The lower skin of a robot's head closes it round the neck and also limits its nod; the datum is the point where pan and tilt axes cross. An inner frame offers screw points 20 to each side, 32 ahead and behind, 3 below, and the upper shell two more 30 to each side, 44 behind, 60 up, its edge climbing from 14 below at 58 ahead to 72 up at 84 behind. A stem 12 wide and 16 deep passes down through the middle to 22 below. Two 5.5 mm cables, one with a 9.8 × 5.7 plug, rise from a fixed post 14.5 to each side, 32 below, while the head pans 75° and tilts 25° each way; the tilt must end hard soon after that, also under a 50 N knock 130 up. Build 100 a year.

This skin has bosses, ribs and curved slots on a double-curved shape, so I print it in nylon powder, 2.4 mm thick.

The stem's slot is 14 × 31 mm. Its ends meet the stem at 28° to 29° of tilt, just past the working range, and so are the hard stops. The contact lies about 17.5 mm below the pin, so the knock gives 50 × 130 / 17.5 = 370 N. A rib 17 mm wide backs each end and leads to a cross rib between the frame's feet; at the rear this runs on to the towers that reach the upper shell.

The cables pass two arcs at 24 mm radius, 11 mm wide, which let the plug through. Each arc covers 50° to either side; beyond that the head takes the cable along, and its free length gives way. The curved edges are rounded to 1 mm so that the cables slide.

All screws enter from below, with their heads sunk in 7 mm holes.

The part in CadQuery (millimetres):

```python
"""Head underside."""

import math
import cadquery as cq

CLEAR = {2: 2.4, 3: 3.4, 4: 4.5, 5: 5.5}
KNUCKLE_W = 12
HEAD_WALL, FACE_Y, FACE_HALF = 2.4, -75, 66
FACE_BOW = [(-20, 23), (120, 4)]  # z, and how far the face's middle stands ahead of its edges
HEAD_ROWS = [(-102, 111, 2, 65, 22, 42), (-75, 110, -4, 66, 21, 43), (-45, 108, -9, 68, 22, 44), (-10, 104, -11, 70, 27, 44), (25, 100, -11, 70, 32, 44), (55, 96, -2, 69, 41, 45), (78, 93, 36, 66, 58, 48)]
HEAD_SEAM = [(-58, -14), (-42, 8), (-5, 29), (40, 47), (84, 72)]
FRAME_FEET, FRAME_Z = [(20, -32), (20, 32)], -3
TOWER_X, TOWER_Y, TOWER_Z = 30, 44, 60
FLOOR_RIB_W, FLOOR_RIB_Z, STOP_RIB_W, STOP_RIB_Y = 12, -5, 17, 10  # ribs across the underside's floor, and from them round the ends of the knuckle's slot
SWEEP_R, SWEEP_W, SWEEP_ANGLE = 24, 11, 50  # the two arcs in which the head turns past its cables
SIDES = (1, -1)


def both(points):
    """The points and their mirror images across x = 0."""
    return [(side * x, *rest) for side in SIDES for x, *rest in points]


def pole_spline(poles):
    """The clamped, uniform cubic B-spline with these control points, drawn through its knots."""
    poles = [cq.Vector(*pole) for pole in poles]
    last = len(poles) - 3
    points = []
    for k in range(last + 1):
        a, b, c = poles[k:k + 3]
        low2, low, high, high2 = max(k - 2, 0), max(k - 1, 0), min(k + 1, last), min(k + 2, last)
        before = a + (b - a) * ((k - low2) / (high - low2))
        after = b + (c - b) * ((k - low) / (high2 - low))
        points.append(before + (after - before) * ((k - low) / (high - low)))
    tangents = [(poles[1] - poles[0]) * 3, (poles[-1] - poles[-2]) * 3]
    return cq.Edge.makeSpline(points, tangents, parameters=[float(k) for k in range(last + 1)], scale=False)


def head_section(y, top, bottom, half, knee, foot):
    """A section of the head, drawn by the control points of its right half."""
    poles = [(0, bottom), (0.3 * foot, bottom), (foot - 9, bottom), (foot + 7, bottom + 1), (half - 1, knee - 8), (half, knee + 8), (half, (top + knee) / 2),
             (half, top - 18), (half, top - 1.5), (half - 16, top - 1.1), (half / 3, top), (0, top)]
    return cq.Wire.assembleEdges([pole_spline([(side * x, y, z) for x, z in poles][::side]) for side in SIDES])


def face_body(inset):
    """All that lies behind the bowed face."""
    outlines = []
    for z, ahead in FACE_BOW:
        radius = (FACE_HALF**2 + ahead**2) / (2 * ahead)
        middle = FACE_Y - ahead + 1.01 * inset
        end = middle + radius - inset - math.sqrt((radius - inset) ** 2 - 74**2)
        outline = (
            cq.Workplane("XY", origin=(0, 0, z))
            .moveTo(-74, end)
            .threePointArc((0, middle), (74, end))
            .lineTo(74, 100)
            .lineTo(-74, 100)
            .close()
        )
        outlines.append(outline.val())
    return cq.Workplane(obj=cq.Solid.makeLoft(outlines))


def head_body(inset):
    sections = []
    for k, (y, top, bottom, half, knee, foot) in enumerate(HEAD_ROWS):
        before, after = HEAD_ROWS[max(k - 1, 0)], HEAD_ROWS[min(k + 1, len(HEAD_ROWS) - 1)]
        steep = math.hypot(1, (after[2] - before[2]) / (after[0] - before[0]))
        sections.append(head_section(y, top - inset, bottom + inset * steep, half - inset, knee + inset * steep / 2, foot - inset / 2))
    back = HEAD_ROWS[-1][0] - inset - 0.01
    return (
        cq.Workplane(obj=cq.Solid.makeLoft(sections))
        .intersect(face_body(inset))
        .intersect(cq.Workplane("XZ", origin=(0, back, 0)).rect(200, 300).extrude(200))
        .faces("<Y or >Y")
        .edges()
        .fillet(4.5 - inset)
    )


# All that belongs to the black underside
below_seam = (
    cq.Workplane("YZ")
    .moveTo(*HEAD_SEAM[0])
    .spline(HEAD_SEAM[1:], includeCurrent=True)
    .lineTo(HEAD_SEAM[-1][0], -30)
    .lineTo(HEAD_SEAM[0][0], -30)
    .close()
    .extrude(90, both=True)
)

TOWERS = both([(TOWER_X, TOWER_Y)])

feet = both(FRAME_FEET)
underside = head_body(0).cut(head_body(HEAD_WALL)).intersect(below_seam)

supports = (
    cq.Workplane("XY", origin=(0, 0, TOWER_Z)).pushPoints(TOWERS).circle(6.2).extrude(-80)
    .union(cq.Workplane("XY", origin=(0, 0, FRAME_Z)).pushPoints(feet).circle(5.2).extrude(-12))
)
for x, y in TOWERS:
    rib = (
        cq.Workplane("YZ", origin=(x, 0, 0))
        .polyline([(y, TOWER_Z), (y - 6, TOWER_Z - 10), (y - 16, -8), (y - 16, -20), (y, -20)])
        .close()
        .extrude(1.5, both=True)
    )
    supports = supports.union(rib)
for (_, y), reach in zip(FRAME_FEET, (FRAME_FEET[0][0], TOWER_X + 4)):
    # from foot to foot, and at the back on to the towers
    floor_rib = cq.Workplane("XY", origin=(0, y, FLOOR_RIB_Z)).rect(2 * reach, FLOOR_RIB_W).extrude(-10)
    # backs the tilt's stop
    stop_rib = (
        cq.Workplane("XY", origin=(0, (y + math.copysign(STOP_RIB_Y, y)) / 2, FLOOR_RIB_Z))
        .rect(STOP_RIB_W, abs(y) - STOP_RIB_Y)
        .extrude(-10)
    )
    supports = supports.union(floor_rib).union(stop_rib)
underside = underside.union(supports.intersect(head_body(HEAD_WALL / 2)))

for points, top in ((TOWERS, TOWER_Z), (feet, FRAME_Z)):
    seats = cq.Workplane("XY", origin=(0, 0, top - 3)).pushPoints(points)
    underside = (
        underside
        .cut(seats.circle(3.5).extrude(-80))
        .cut(cq.Workplane("XY", origin=(0, 0, top - 3)).pushPoints(points).circle(CLEAR[3] / 2).extrude(3))
    )

# its ends stop the tilt just past the controller's range
knuckle_slot = cq.Workplane("XY", origin=(0, 0, -20)).rect(KNUCKLE_W + 2, 31).extrude(20).edges("|Z").fillet(2)
underside = underside.cut(knuckle_slot)

inner, outer = SWEEP_R - SWEEP_W / 2, SWEEP_R + SWEEP_W / 2
c, s = math.cos(math.radians(SWEEP_ANGLE)), math.sin(math.radians(SWEEP_ANGLE))
tip_x, tip_y = SWEEP_R * c - SWEEP_W / 2 * s, SWEEP_R * s + SWEEP_W / 2 * c
sweep = (
    cq.Workplane("XY", origin=(0, 0, -20))
    .moveTo(outer * c, -outer * s)
    .threePointArc((outer, 0), (outer * c, outer * s))
    .threePointArc((tip_x, tip_y), (inner * c, inner * s))
    .threePointArc((inner, 0), (inner * c, -inner * s))
    .threePointArc((tip_x, -tip_y), (outer * c, -outer * s))
    .close()
    .extrude(20)
)


def on_lip(edge):
    """Whether the edge runs round the mouth of one of the cables' arcs."""
    at = edge.Center()
    return edge.geomType() != "LINE" and STOP_RIB_W / 2 + 0.5 < abs(at.x) < outer + 1 and abs(at.y) < 25 and at.z < 0


underside = (
    underside
    .cut(sweep)
    .cut(sweep.mirror("YZ"))
    .edges()
    .filter(on_lip)
    .fillet(1)  # the cable slides on round lips
)

result = underside
```
